On each side of a spraying drone a satellite antenna stands clear of the body, and this part carries it from the frame. Take the antenna's axis, level with the frame beam's top, as datum: the 24 mm wide beam is centred 127 mm inboard, with two M5 button-head screws 11 mm either side of the middle and 20 mm rubber pads centred 38 mm either side. A tank floor lies 8 mm above the beam and sags a little when full; it is flat to 94 mm from the axis, then curves up with an 18 mm radius to a wall at 76 mm. The antenna has an M10 stud and a nut below, and its 42 mm covers are held by two 2.9 mm screws 24 mm before and behind the axis. Antenna and covers weigh about 80 g. They see sun, spray and rotor vibration, at 28 to 48 Hz from imbalance and at 56 to 97 Hz from the passing blades. We need 8,000 a year.

The load is tiny, 2.4 N at full thrust with the tank empty, so stiffness and the gap under the tank decide the shape. At 8,000 a year I mould it in PA6-GF30.

A 4.5 mm plate runs from beam to antenna. It is 54 mm wide on the beam, which just fits between the pads. Three 3 mm ribs stiffen it. Under the tank they reach only 6.5 mm, leaving 1.5 mm. Outside the tank's curved edge they rise to 20 mm, and they stop 3 mm short of the antenna's cover.

The M5 heads are sunk 1.5 mm. Their tops then stand at 5.75 mm, 2.25 below the tank floor.

The low strip beside the beam is the soft place. A hand estimate puts the loaded bracket near 60 Hz when dry and near 45 Hz once the nylon is moist. Both lie inside the rotors' ranges, so it needs a shake test from 28 to 97 Hz, dry and moist, before the mould is released.

The part in build123d (millimetres):

```python
"""Antenna bracket."""

import math
from build123d import *

DRAFT = 1
FRAME = 132
BRACKET_SCREW, BRACKET_T = 11, 4.5
BRACKET_SEAT, BRACKET_RECESS = 3, 10.5  # the screws' heads are sunk, clear of the loaded tank
POST_X = 259
POST_D = 42
POST_EAR = 24
FRONT = Plane.XZ


def rect(w, h, r=0, x=0, y=0):
    return [(x - w / 2, y - h / 2, r), (x + w / 2, y - h / 2, r), (x + w / 2, y + h / 2, r), (x - w / 2, y + h / 2, r)]


def both(half):
    """An outline from its half at +x."""
    return [*half, *((-p[0], *p[1:]) for p in reversed(half))]


def outline(points, inset=0):
    """A face through corners (x, y) or (x, y, radius), its edges moved inward by inset."""
    spots = [Vector(*p[:2]) for p in points]
    hand = math.copysign(1, sum(a.cross(b).Z for a, b in zip(spots, spots[1:] + spots[:1])))
    corners = []
    for k, p in enumerate(spots):
        a, b = (p - spots[k - 1]).normalized(), (spots[(k + 1) % len(spots)] - p).normalized()
        turn = math.atan2(a.cross(b).Z, a.dot(b))
        p = p + Vector(0, 0, hand).cross(a + b).normalized() * (inset / math.cos(turn / 2))
        r = max(points[k][2] - inset * hand * math.copysign(1, turn), 0.2) if any(points[k][2:]) else 0
        reach = r * math.tan(abs(turn) / 2)
        corners.append([p - a * reach, p + (b - a).normalized() * (r / math.cos(turn / 2) - r), p + b * reach] if r else [p])
    edges = []
    for here, there in zip(corners, corners[1:] + corners[:1]):
        edges += [Edge.make_three_point_arc(*here)] if len(here) > 1 else []
        edges += [Edge.make_line(here[-1], there[0])] if (there[0] - here[-1]).length > 1e-6 else []
    return Face(Wire(edges))


def prism(points, z0, z1, draft=DRAFT, on=Plane.XY, inset=0):
    """An outline drawn at z0 and extruded to z1, narrowing by draft."""
    solid = Solid.extrude(outline(points, inset).moved(Pos(0, 0, z0)), (0, 0, z1 - z0))
    if draft:
        walls = [f for f in solid.faces() if abs(f.normal_at().Z) < 0.5]
        solid = solid.draft(walls, Plane((0, 0, z0), z_dir=(0, 0, z1 - z0)), draft)
    return solid.moved(on.location)


def rod(spot, d, z0, z1, draft=0, on=Plane.XY):
    foot, length = Plane((*spot, z0), x_dir=(0.6, 0.8, 0), z_dir=(0, 0, z1 - z0)), abs(z1 - z0)
    tip = d / 2 - length * math.tan(math.radians(draft))
    return (Solid.make_cone(d / 2, tip, length, foot) if draft else Solid.make_cylinder(d / 2, length, foot)).moved(on.location)


def pad(points, z0, z1, draft=DRAFT, on=Plane.XY, inset=0):
    add(prism(points, z0, z1, draft, on, inset))


def holes(spots, d, z0, z1, draft=0, on=Plane.XY):
    add([rod(spot, d, z0, z1, draft, on) for spot in spots], mode=Mode.SUBTRACT)


AXIS = [(0, 0)]
POST_SCREWS = [(0, -POST_EAR), (0, POST_EAR)]
POST_PLATE = both([(7, -POST_EAR - 5, 4), (POST_D / 2 + 1, -12, 10), (POST_D / 2 + 1, 12, 10), (7, POST_EAR + 5, 4)])

root = FRAME - POST_X
screws = [(root, -BRACKET_SCREW), (root, BRACKET_SCREW)]
with BuildPart() as piece:
    pad([*POST_PLATE[:5], (-18, 16, 6), (root - 11, 27, 4), (root - 11, -27, 4), (-18, -16, 6), POST_PLATE[7]], 0, BRACKET_T, 2)
    for y in (-13, 0, 13):
        web = prism([(root + 14, 3), (-24, 3), (-25, 20, 2), (root + 62, 20, 10), (root + 38, 6.5, 10), (root + 17, 6.5, 2)], -20, 20, 0, FRONT)  # low under the tank
        add(web & prism(rect(400, 3, 0, 0, y), 2, 22))
    holes(screws, 5.6, 0, BRACKET_T, DRAFT)
    holes(screws, BRACKET_RECESS, BRACKET_T, BRACKET_SEAT, DRAFT)
    holes(POST_SCREWS, 3.4, 0, BRACKET_T, DRAFT)
    holes(AXIS, 10.5, 0, BRACKET_T, DRAFT)

result = piece.part
```
